Background: the inlet valve of a 110 bar petrol pump needs a guide and an opening stop, in a part that also seals the valve chamber.

Datum: the flat shoulder in the pump body that the part is clamped on, positive away from the plunger.
- Body: an 11 mm recess opens in the shoulder. The pocket is 14.4 mm wide up to 2.5, then 20 mm.
- Valve seat piece: 11.02 mm nose from 7 to 9, then a 14 mm shoulder at 9 that clamps with 6.7 kN.
- Valve: 4.95 mm stem, 8.4 mm disc. When open, the stem's end is at 1 and the disc's underside at 5.2. Its 3 mm spring also stands at 1.
- Flow: both ways between disc and recess. The valve's own opening is 13.2 mm².
- Pressure: 110 bar inside, 6 bar outside.
- Output: 300,000 a year.

The part is a cup, 14 mm outside and 9 mm long, with an 11 mm bore that the seat's nose presses into. At 110 bar the 1.5 mm wall sees 11 × (49 + 30.25) / (49 - 30.25) = 47 MPa. The clamp load puts about 145 MPa on the ground end face, enough to seal metal on metal.

A 5 mm bore guides the stem from 1 to 4.3 mm. The stem stops on the 1 mm floor, so the disc stays 0.9 mm clear of the flow holes. A 2 mm hole through the floor connects the space behind the stem with the chamber.

Six 2 mm holes on a 4.3 mm radius pass the fuel. Their 18.8 mm² is more than the valve's opening, and they all lie within the body's recess.

It is turned and drilled from 420 stainless, tumbled, hardened to 48 HRC and ground.

The model, in CadQuery:

```python
"""Valve cage."""

import cadquery as cq

EDGE = 0.3
RECESS_D = 11
CAGE_D, CAGE_L, CAGE_FLOOR, CAGE_GUIDE_Z = 14, 9, 1, 4.3
CAGE_HOLE_D, CAGE_HOLE_R, CAGE_HOLES = 2, 4.3, 6
VALVE_STEM_D = 5

# the valve's stem stops on the floor, so its disc stays clear of the holes
result = (
    cq.Workplane("XY")
    .circle(CAGE_D / 2)
    .extrude(CAGE_L)
    .faces("<Z or >Z")
    .edges()
    .chamfer(EDGE)
    .faces(">Z")
    .workplane()
    .hole(RECESS_D, CAGE_L - CAGE_GUIDE_Z)
    .faces(">Z")
    .workplane()
    .hole(VALVE_STEM_D, CAGE_L - CAGE_FLOOR)
    .faces("|Z")
    .faces(">Z[-2]")
    .edges(cq.selectors.RadiusNthSelector(0))
    .chamfer(EDGE)
    .faces(">Z")
    .workplane()
    .hole(CAGE_HOLE_D)
    .faces(">Z")
    .workplane()
    .polarArray(CAGE_HOLE_R, 0, 360, CAGE_HOLES)
    .hole(CAGE_HOLE_D)
)
```
